- Job: the last segment of a robot finger, felt by a DeafBlind reader. It is where the finger's two outer cords end.
- Datum: the end face at the joint, on the web's mid-plane; z toward the tip, palm side -y. The finger ends at z = 22.
- Joint: a polyurethane web, 13 x 2, reaches 8 in, with a 2 mm cross hole at z = 4. It bends 0 to 82° toward the palm. The neighbour's face slopes back at 46 to 48°.
- The neighbour is 16 wide, 11 to 11.5 deep in front of the web and 5.5 behind. With the joint straight, its end face is 5 away; behind the web, a 1.25 lip on each piece leaves 2.5 between them.
- Flexor: 0.8 mm cord arriving at x = 3, y = -8, pulling up to 53 N with the finger straight, and 42 N in a fist.
- Extensor: the same cord at x = 3.6, y = 3.3, up to 22 N.
- Webbing 14 x 0.5 lies flush over the joint's back, bonded to this piece.
- Cords must be replaceable.
- 400 a year.

Two cords have to end here, replaceably, in a shape that still feels like a fingertip. I print it in PA12 powder, where the rounded form costs nothing extra, and drill the channels to 1.6 mm.

Each cord ends under the head of a 2.2 mm tapping screw. The flexor's screw sits in an oval well in the pad at z = 14.5, beyond the web's slot, which ends at 8.1. The extensor's sits in a 6 mm well on a back corner, 40° round from the middle, at z = 12.3. A matching screw on the other corner holds no cord. The pad's well keeps its head below the surface. The two wells at the back do the same. With seats 1.5 mm shallower and nearer the tip, at z = 15, those heads would stand about 0.7 mm proud, which readers may feel. At z = 12.3 the section is fuller, and the heads lie 0.5 mm below the back, with room for the cord flattened under one. Their pilot holes also pass the pad screw's there, with 0.8 mm of nylon between.

The notch face slopes at 34°, less than the neighbour's 46 to 48°, because this piece needs its length for the pad and the screw. Its rim is rounded to 1 mm. The section stays full for 40% of the length, then narrows to a blunt end. The web is bonded in with 0.1 mm round it and held by one spring pin.

The part in build123d (millimetres):

```python
"""Fingertip."""

import math
from functools import cache
from build123d import *

CHANNEL_D = 1.6
PILOT_22 = 1.7
WEB_T, WEB_L, WEB_W = 2, 5, 13  # 95 N mm a radian; a web would sway over at 188 N, and this joint's two cords at their limits put 75 on it
TONGUE_L, BOND_LINE, WEB_PIN_D, WEB_PIN_L, WEB_PIN_AT = 8, 0.1, 2, 8, 4
DIGIT_W = 16
DIGIT_BACK = 5.5
BACK_R = 2
LAND = 2
NOTCH_R = 1
MOUTH_R = 0.5
SKIN_T, SKIN_W, SKIN_BED = 0.5, 14, 8.5
BED_Y = DIGIT_BACK - SKIN_T
LIP, LIP_HALF, LIP_CHAMFER = 1.25, 5.6, 0.4
FRONT, FIRST_X, OUTER_X = -8, -1.5, 3  # the flexors: of the first joint, and of the two outer ones
KNUCKLE_MOUTH = -6.5  # for a finger's first segment; not used here
BEHIND, BACK_X = 3.3, 3.6  # each digit's two extensors
BYPASS = -4.3  # the outer flexor crosses the first joint close to its web
ANCHOR_L = 4.5
ANCHOR_SEAT = -6.8
BACK_SEAT = 3.2
ANCHOR_AT = 0.53
TIP_WELL_RUN = 1.5
SEGMENTS = {
    "Proximal phalanx": (35, 56, 54, 11.5, 11.5),
    "Little proximal phalanx": (27, 56, 54, 11, 11),
    "Middle phalanx": (23, 47, 46, 11.5, 11.5),
    "Little middle phalanx": (19, 49, 48, 11, 11),
    "Thumb metacarpal": (37, 43, 43, 18, 14.5),
    "Thumb phalanx": (25, 45, 45, 12, 12),
}
TWIST = {"Thumb metacarpal": 45}  # it turns the thumb's pad toward the fingers, so that the outer joints curl across the palm
TIPS = {"Fingertip": (22, 34, 12), "Thumb tip": (27, 33, 12)}
TIP_ROWS = [(-0.12, 1, 1, 0), (0.15, 1, 1, 0), (0.4, 1, 1, 0), (0.6, 0.94, 0.93, 0.3), (0.77, 0.8, 0.79, 1.1), (0.9, 0.58, 0.58, 2.5), (0.97, 0.35, 0.39, 4), (1, 0.14, 0.24, 5.6)]
TIP_BORE, TIP_SEAT, TIP_ANCHOR_AT = 7, -6, 0.66
TIP_CORE, CORNER_SEAT, CORNER_ANGLE, CORNER_AT, CORNER_SPOT = -2.8, 6.9, 40, 0.56, 6  # the back's two heads lie below the surface, and their pilot holes clear the pad screw's
CUT = Mode.SUBTRACT
X, Y, Z = Vector(1, 0, 0), Vector(0, 1, 0), Vector(0, 0, 1)


def tan(degrees):
    return math.tan(math.radians(degrees))


def polar(r, degrees):
    return r * math.cos(math.radians(degrees)), r * math.sin(math.radians(degrees))


def rod(a, b, d):
    """A cylinder from a to b: a boss when added, a hole when cut."""
    a, b = Vector(a), Vector(b)
    return Solid.make_cylinder(d / 2, (b - a).length, Plane(a, z_dir=b - a))


def prism_y(face, y0, y1):
    """A face drawn on Plane.XZ, from y0 to y1."""
    return Solid.extrude(face.moved(Pos(0, y0, 0)), Y * (y1 - y0))


def facing(at, way):
    """The place of a screw whose head bears at a point and looks that way."""
    return Plane(at, z_dir=way).location


def at(place, point=(0, 0, 0)):
    return (place * Pos(*point)).position


def along(place, way=Z):
    return at(place, way) - place.position


def lead_in(at, way, d, size=0.4):
    """The chamfer at the mouth of a bore that opens that way."""
    return Solid.make_cone(d / 2 - 0.2, d / 2 + size, size + 0.2, Plane(Vector(at) - Vector(way) * (size + 0.2), z_dir=way))


def digit_section(z, depth, width=DIGIT_W, back=DIGIT_BACK):
    """Flat at the back, round on the palm side."""
    w, thick = width / 2, depth + back
    small, large = min(BACK_R, 0.36 * w, 0.2 * thick), min(0.94 * w, 0.6 * thick)
    return rounded_outline(z, -w, w, -depth, back, large, large, small)


def rounded_outline(z, x0, x1, front, back, left_r, right_r, back_r):
    """Four sides and four round corners. front is one y, or three from left to right for a hollow side."""
    left, hollow, right = front if isinstance(front, tuple) else (front, None, front)
    corners = [(x0 + left_r, left + left_r, left_r, 180), (x1 - right_r, right + right_r, right_r, 270), (x1 - back_r, back - back_r, back_r, 0), (x0 + back_r, back - back_r, back_r, 90)]
    arcs = [[Vector(x, y, z) + Vector(polar(r, start + turn)) for turn in (0, 45, 90)] for x, y, r, start in corners]
    edges = []
    for k, arc in enumerate(arcs):
        a, b = arc[2], arcs[(k + 1) % 4][0]
        side = Edge.make_spline([a, Vector((a.X + b.X) / 2, hollow, z), b], [X, X]) if k == 0 and hollow is not None else Edge.make_line(a, b)
        edges += [Edge.make_three_point_arc(*arc), side]
    return Wire(edges)


SLOT = WEB_T / 2 + BOND_LINE


def notch(slope):
    """What a joint takes from the end of a segment that stands on z = 0: the notch in front, the web's room up to the lip, and the webbing's bed."""
    reach, back = 22, DIGIT_BACK + 3
    corners = [(back, SKIN_BED), (BED_Y, SKIN_BED), (BED_Y, LIP_CHAMFER - LIP), (BED_Y - LIP_CHAMFER, -LIP), (SLOT, -LIP), (SLOT, 0), (-LAND, 0), (-reach, on_notch(-reach, slope)), (-reach, -WEB_L), (back, -WEB_L)]
    across = Solid.extrude(Face(Wire.make_polygon([(-DIGIT_W, y, h) for y, h in corners])), X * 2 * DIGIT_W)
    flank = [(LIP_HALF, -WEB_L), (LIP_HALF, -LIP), (SKIN_W / 2, 0), (DIGIT_W, 0), (DIGIT_W, -WEB_L)]
    return across.fuse(*[Solid.extrude(Face(Wire.make_polygon([(s * x, 0, h) for x, h in flank])), Y * back) for s in (-1, 1)]).clean()


def on_notch(y, slope):
    """How far a notch face has receded at y."""
    return (-y - LAND) * tan(slope)


def socket():
    """The slot that a web's end is bonded into, in a segment that stands on z = 0."""
    wide, deep = WEB_W / 2 + BOND_LINE, TONGUE_L + BOND_LINE
    half = [(wide + 0.3, 0), (wide, 0.5), (wide, deep)]
    return Solid.extrude(Face(Wire.make_polygon([(x, -SLOT, h) for x, h in half + [(-x, h) for x, h in reversed(half)]])), Y * 2 * SLOT)


OVER = Rot(0, 180, 0)  # from a segment's lower end to an upper one
WEB_PIN = facing((0, BED_Y, WEB_PIN_AT), Y)  # a spring pin, under the webbing


def pin_bore(end):
    """From the back through a web's end."""
    return at(end * WEB_PIN), at(end * WEB_PIN, (0, 0, -WEB_PIN_L - 0.5)), WEB_PIN_D


def is_first(name):
    return name.endswith(("roximal phalanx", "metacarpal"))


def segment_end(name):
    """Where the next web starts."""
    return Pos(0, 0, SEGMENTS[name][0]) * Rot(0, 0, TWIST.get(name, 0))


def twist_at(name, z):
    """A twisted segment runs straight under its webbing, and turns between."""
    t = min(max((z - SKIN_BED / 2) / (SEGMENTS[name][0] - SKIN_BED), 0), 1)
    return TWIST.get(name, 0) * t**3 * (10 - 15 * t + 6 * t * t)


def anchor_level(name):
    """The cross section that holds a first segment's two screws."""
    z = SEGMENTS[name][0] * ANCHOR_AT
    return Pos(0, 0, z) * Rot(0, 0, twist_at(name, z))


def anchors(name):
    """The screws that a segment's cords end under: the flexor's first."""
    if name in TIPS:
        length = TIPS[name][0]
        ways = [Vector(polar(1, 90 + s * CORNER_ANGLE)) for s in (-1, 1)]
        return [facing((0, TIP_SEAT, length * TIP_ANCHOR_AT), -Y)] + [facing(Vector(0, TIP_CORE, length * CORNER_AT) + way * CORNER_SEAT, way) for way in ways]
    return [anchor_level(name) * facing((FIRST_X, y, 0), way) for y, way in ((ANCHOR_SEAT, -Y), (BACK_SEAT, Y))] if is_first(name) else []


def cord_ways(name):
    """The straight channel of each cord in a segment, from its lower mouth to its upper one or to its screw."""
    if name in TIPS:
        length, slope, _ = TIPS[name]
        return {
            "outer flexor": [(OUTER_X, FRONT, on_notch(FRONT, slope)), (OUTER_X / 2, FRONT, length * TIP_ANCHOR_AT - 2)],
            "outer extensor": [(BACK_X, BEHIND, -LIP), (BACK_X + 0.8, BEHIND - 0.8, length * CORNER_AT - 1.5)],
        }
    _, lower, upper, *_ = SEGMENTS[name]
    end, y = segment_end(name), BYPASS if is_first(name) else FRONT
    ways = {
        "outer flexor": [(OUTER_X, y, on_notch(y, lower)), at(end, (OUTER_X, FRONT, -on_notch(FRONT, upper)))],
        "outer extensor": [(BACK_X, BEHIND, -LIP), at(end, (BACK_X, BEHIND, LIP))],
    }
    if is_first(name):
        mouth = FRONT if name in TWIST else KNUCKLE_MOUTH
        ways["first flexor"] = [(FIRST_X, mouth, on_notch(mouth, lower)), at(anchor_level(name), (FIRST_X, FRONT, 0))]
        ways["first extensor"] = [(-BACK_X, BEHIND, -LIP), at(anchor_level(name), (FIRST_X - 1.2, BEHIND + 0.3, 0))]
    return ways


def cord_bores(ways):
    return [(Vector(a), Vector(b), CHANNEL_D) for a, b in ways.values()]


def pin_bores(name):
    return [pin_bore(Location())] + ([] if name in TIPS else [pin_bore(segment_end(name) * OVER)])


def bored(a, b, d, before=3, after=3):
    """A straight bore that runs on past its two ends."""
    way = (Vector(b) - Vector(a)).normalized()
    return rod(Vector(a) - way * before, Vector(b) + way * after, d)


def channels(ways, blind=()):
    """The cords' bores; those that end at a screw stop there, and each mouth in a lip is chamfered."""
    cutters = []
    for cord, (a, b, d) in zip(ways, cord_bores(ways)):
        cutters.append(bored(a, b, d, after=0 if cord in blind else 3))
        cutters += [] if "flexor" in cord else [lead_in(mouth, (mouth - other).normalized(), d, 0.25) for mouth, other in [(a, b), (b, a)][: 1 if cord in blind else 2]]
    return cutters


def notch_face(part, end, slope):
    way = along(end, (0, -tan(slope), -1)).normalized()
    return part.faces().filter_by(lambda face: face.geom_type == GeomType.PLANE and face.normal_at().dot(way) > 0.999).sort_by(SortBy.AREA)[-1]


def notch_rim(part, end, slope):
    """The edges of a notch face that a finger can touch."""
    return [edge for edge in notch_face(part, end, slope).outer_wire().edges() if (edge.center() - end.position).dot(along(end, -Y)) > LAND + 0.01]


def notch_mouths(part, end, slope):
    return [edge for wire in notch_face(part, end, slope).inner_wires() for edge in wire.edges()]


def anchor_hole(place, bore, depth=ANCHOR_L + 0.6, pilot=PILOT_22):
    """The well for an anchor screw's head, and its pilot hole."""
    return [rod((0, 0, 0), (0, 0, 12), bore).moved(place), rod((0, 0, 0), (0, 0, -depth), pilot).moved(place)]


def oval_well(place, bore, run):
    """A screw's well on the palm side, drawn out toward the tip."""
    x, y, z = place.position
    with BuildSketch(Plane.XZ) as oval:
        SlotCenterPoint((x, z + run / 2), (x, z), bore)
    return [prism_y(oval.sketch.faces()[0], y - 12, y), anchor_hole(place, bore)[1]]


@cache
def make_tip(name):
    length, slope, depth = TIPS[name]
    (pad, *corners), ways = anchors(name), cord_ways(name)
    with BuildPart() as tip:
        add(Solid.make_loft([digit_section(length * z, depth * d, DIGIT_W * w, DIGIT_BACK - b) for z, w, d, b in TIP_ROWS]))
        add(notch(slope), mode=CUT)
        fillet(notch_rim(tip.part, Location(), slope), NOTCH_R)
        add(channels(ways, blind=ways), mode=CUT)
        fillet(notch_mouths(tip.part, Location(), slope), MOUTH_R)
        add([socket(), *[bored(*bore, after=0) for bore in pin_bores(name)]], mode=CUT)
        add(oval_well(pad, TIP_BORE, TIP_WELL_RUN), mode=CUT)
        for corner in corners:
            add(anchor_hole(corner, CORNER_SPOT), mode=CUT)
    return tip.part


result = make_tip('Fingertip')
```
